This is the body of a screw actuator that lifts a robot's arm. Datum: its pivot axis, with z along the screw.

It swings ±3° between two brackets with 8 mm bores, which lie 12.0 to 15.9 mm either side of the middle. A 4.8 mm axle turns along the pivot axis, right through both bores. It drives the screw by mitre gears 13 mm across, which stay within 7.9 mm of the crossing. Next comes an input hub, 10.8 mm in diameter, up to z = 21.2. A 4 × 9 × 4 ball bearing on the screw sits at z = 25 to 29, fitted from the pivot end. A 7.7 mm ram slides beyond it, from z = 32 outward. A glued gland with an 11.2 mm spigot guides the ram, its flange resting at z = 82.

The ram pulls with 42 N, 95 N in an overload, and sometimes pushes. One a year, indoors.

The drive axle must not carry the ram's pull, so the housing pivots on two hollow trunnions of its own, 7.7 mm outside and 5.3 mm inside. The axle turns freely through them. At 95 N each takes 47.5 N about 2 mm out from the cheek, under 3 MPa in bending.

A fork with 3.8 mm cheeks straddles the mitre gears, 16.2 mm apart inside. From it runs a 14 mm barrel with an 11.4 mm bore for the gland. The pull passes through it between shoulder and fork, where the bore is 11.1 mm, and its 57 mm² section sees about 2 MPa in an overload.

When the ram pulls, the bearing bears on a 2.4 mm thick shoulder. When it pushes, epoxy holds the outer ring, so the seat is 9.1 mm to leave a bond line. A relief in front of the shoulder lets the reamer run out.

I print it in resin as one piece, which keeps fork, seat and barrel in line, and ream the seat through the fork.

The model, in build123d:

```python
"""Actuator housing."""

from functools import cache
from build123d import *

PITCH = 8
PLAY = 0.2  # an element is this much short of its pitches
THICK = PITCH - PLAY
BRICK_WALL = 1.5
RECESS_H = 0.8
WEB = 2.4
THIN = PITCH / 2 - PLAY
LEAD_IN = 0.4
WALL = 1.2
RUN = 0.3  # play of a printed running fit
BORE_LEAD_IN = (0.3, 1)  # for a spigot: a side, long
BARB = 0.5
FORK_T = THIN
FORK_Z = PITCH + PLAY / 2
ACTUATOR_D = 14
ACTUATOR_BORE = 11.4
ACTUATOR_L = 82
TRUNNION_HOLE = 8
TRUNNION_D = TRUNNION_HOLE - RUN
TRUNNION_BORE = 5.3  # clear of the axle that drives through it
TRUNNION_END = 2 * PITCH - PLAY / 2
INPUT_D = 10.8
SCREW_BEARING = (4, 9, 4)  # ball bearing 684: bore, outside, width
BEARING_Z = 25
BEARING_BORE = 9.1  # leaves a bond line round the outer ring
BEARING_RELIEF = 1.4  # at the shoulder, for the reamer to run out
SHOULDER_Z = BEARING_Z + SCREW_BEARING[2]
SCREW_START = 9.5
X, Y, Z = Vector(1, 0, 0), Vector(0, 1, 0), Vector(0, 0, 1)
SIDES = (-1, 1)
UP = (Align.CENTER, Align.CENTER, Align.MIN)
DOWN = (Align.CENTER, Align.CENTER, Align.MAX)


def spot(x, y, z, along=X, up=Z):
    """A place: an element's own X lies along, its own Z up."""
    return Plane((x, y, z), x_dir=along, z_dir=up).location


def turned(*profile):
    """The section of a round body about Z, from (radius, z) corners."""
    with BuildSketch(Plane.XZ) as section:
        Polygon(*profile, align=None)
    return section.sketch


@cache
def actuator_bore():
    """From the fork: the room of the input hub, the bearing's seat, its shoulder, and the room of the ram."""
    land, floor, r = SHOULDER_Z - BEARING_RELIEF, SHOULDER_Z + WEB, ACTUATOR_BORE / 2
    mouth = INPUT_D / 2 + BARB  # a lead-in
    seat, neck, hub, step = BEARING_BORE / 2, SCREW_BEARING[1] / 2 - RECESS_H, (INPUT_D + RUN) / 2, BEARING_Z - LEAD_IN
    with BuildPart() as room:
        revolve(turned((0, FORK_Z), (mouth, FORK_Z), (mouth, SCREW_START), (hub, SCREW_START + WALL), (hub, step),
                       (seat + LEAD_IN, step), (seat, BEARING_Z), (seat, land), (seat + PLAY, land), (seat + PLAY, SHOULDER_Z), (neck, SHOULDER_Z), (neck, floor),
                       (r, floor), (r, ACTUATOR_L - BORE_LEAD_IN[1]), (r + BORE_LEAD_IN[0], ACTUATOR_L), (0, ACTUATOR_L)), Axis.Z)
    return room.part


@cache
def make_actuator_housing():
    """Its two hollow trunnions carry the ram's pull; the axle that passes through them carries only torque."""
    with BuildPart() as part:
        with BuildSketch(Plane.XZ), Locations((0, -THICK / 2)):  # the fork round the mitre gears
            Rectangle(2 * (FORK_Z + FORK_T), THICK / 2 + FORK_Z + FORK_T, align=(Align.CENTER, Align.MIN))
            Rectangle(2 * FORK_Z, THICK / 2 + FORK_Z, align=(Align.CENTER, Align.MIN), mode=Mode.SUBTRACT)
        extrude(amount=ACTUATOR_D / 2 + LEAD_IN, both=True)
        with Locations((0, 0, ACTUATOR_L)):
            Cylinder(ACTUATOR_D / 2, ACTUATOR_L - FORK_Z - BRICK_WALL, align=DOWN)
        add(actuator_bore(), mode=Mode.SUBTRACT)
        with Locations(*[spot(side * (TRUNNION_END - LEAD_IN), 0, 0, Y, X * side) for side in SIDES]):
            Cylinder(TRUNNION_D / 2, PITCH / 2, align=DOWN)
            Cone(TRUNNION_D / 2, TRUNNION_D / 2 - LEAD_IN, LEAD_IN, align=UP)
        Cylinder(TRUNNION_BORE / 2, 4 * PITCH, rotation=(0, 90, 0), mode=Mode.SUBTRACT)
    return part.part


result = make_actuator_housing()
```
